This panel closes the back of a force tester's control box and carries its mains inlet and USB socket. Positions are from the middle of the box's lower edge, x to the right as seen from the machine's front. The opening is 230 mm wide and 326 mm high, with R18 upper corners. Two welded strips inside it carry M3 nuts at x = ±107 mm, 25, 155 and 285 mm up; expect a few tenths of welding error. The inlet needs a cut-out of 27.5 x 47.5 mm at (70, 48), with M3 screws 36 mm apart. The USB socket needs 13 x 12 mm at (-70, 48), with M3 screws 28 mm apart. An M4 earth stud goes near the inlet. About 20 W of heat must leave without a fan, and fingers must not reach the mains parts. Yearly need: 100.

Flat sheet is enough, since the strips support it at six points. It is laser-cut from 2 mm 5052 and powder coated, with no bends.

The outline stays 0.6 mm inside the opening all round, so it drops in after the box is welded and painted. The six fixing holes are 4 mm for M3 screws, which gives 0.5 mm each way for the strips' position.

Heat leaves by convection: six slots low down, between the two sockets, and twelve near the top. Each is 30 x 3 mm, too narrow for a finger. Whether this is enough for 20 W has to be measured.

The cut-outs have R1 corners, and their screw holes are 3.4 mm. The earth stud's 4 mm hole is at (70, 115), straight above the inlet, which keeps that wire short. Powder coat insulates, so the stud is pressed in before coating, and its thread and a 12 mm circle round it on the inside are masked: the earth lug must bear on bare metal.

The model, in CadQuery:

```python
"""Rear panel. Comes off for the motor and the electrics, and with the pedestal's sides and front for a new belt"""

import cadquery as cq


def pair(a, b):
    return [(-a, b), (a, b)]


CLEARANCE = {2.5: 2.9, 3: 3.4, 4: 4.5, 5: 5.5, 6: 6.6}
SHEET_T = 2
BOX_W = 234
BOX_H = 328
BOX_R = 20
PANEL_PLAY = 0.6
PANEL_HOLE = 4
STRIP_Z = 155
STRIP_X = 107
STRIP_HOLES = (-130, 0, 130)
PANEL_SCREWS = [p for z in STRIP_HOLES for p in pair(STRIP_X, STRIP_Z + z)]
INLET_AT = (70, 48)
INLET_CUT = (27.5, 47.5)
INLET_PITCH = 36
USB_AT, USB_CUT, USB_PITCH = (-70, 48), (13, 12), 28  # USB type B
PANEL_EARTH = (70, 115)
VENT_L, VENT_W = 30, 3
VENTS = [(x, z + 7 * k) for z, xs in ((20, (-18, 18)), (300, (-54, -18, 18, 54))) for x in xs for k in range(3)]


def about(centre, offsets):
    return [(centre[0] + a, centre[1] + b) for a, b in offsets]


INLET_SCREWS, USB_SCREWS = about(INLET_AT, pair(INLET_PITCH / 2, 0)), about(USB_AT, pair(USB_PITCH / 2, 0))


def arch(inset):
    """The box's outline, so far inside its skin."""
    height = BOX_H - inset
    return (
        cq.Sketch()
        .push([(0, height / 2)])
        .rect(BOX_W - 2 * inset, height)
        .reset()
        .vertices(">Y")
        .fillet(BOX_R - inset)
        .reset()
    )


panel = (
    cq.Workplane("XY")
    .placeSketch(arch(SHEET_T + PANEL_PLAY))
    .extrude(SHEET_T)
    .cut(cq.Workplane("XY").box(BOX_W, 2 * PANEL_PLAY, 3 * SHEET_T))
)

for d, places in ((PANEL_HOLE, PANEL_SCREWS), (CLEARANCE[3], USB_SCREWS + INLET_SCREWS), (4, [PANEL_EARTH])):
    panel = panel.cut(cq.Workplane("XY").pushPoints(places).circle(d / 2).extrude(SHEET_T))

for place, size in ((INLET_AT, INLET_CUT), (USB_AT, USB_CUT)):
    opening = cq.Workplane("XY").center(*place).rect(*size).extrude(SHEET_T).edges("|Z").fillet(1)
    panel = panel.cut(opening)

panel = panel.cut(cq.Workplane("XY").pushPoints(VENTS).slot2D(VENT_L, VENT_W).extrude(SHEET_T))

result = panel
```
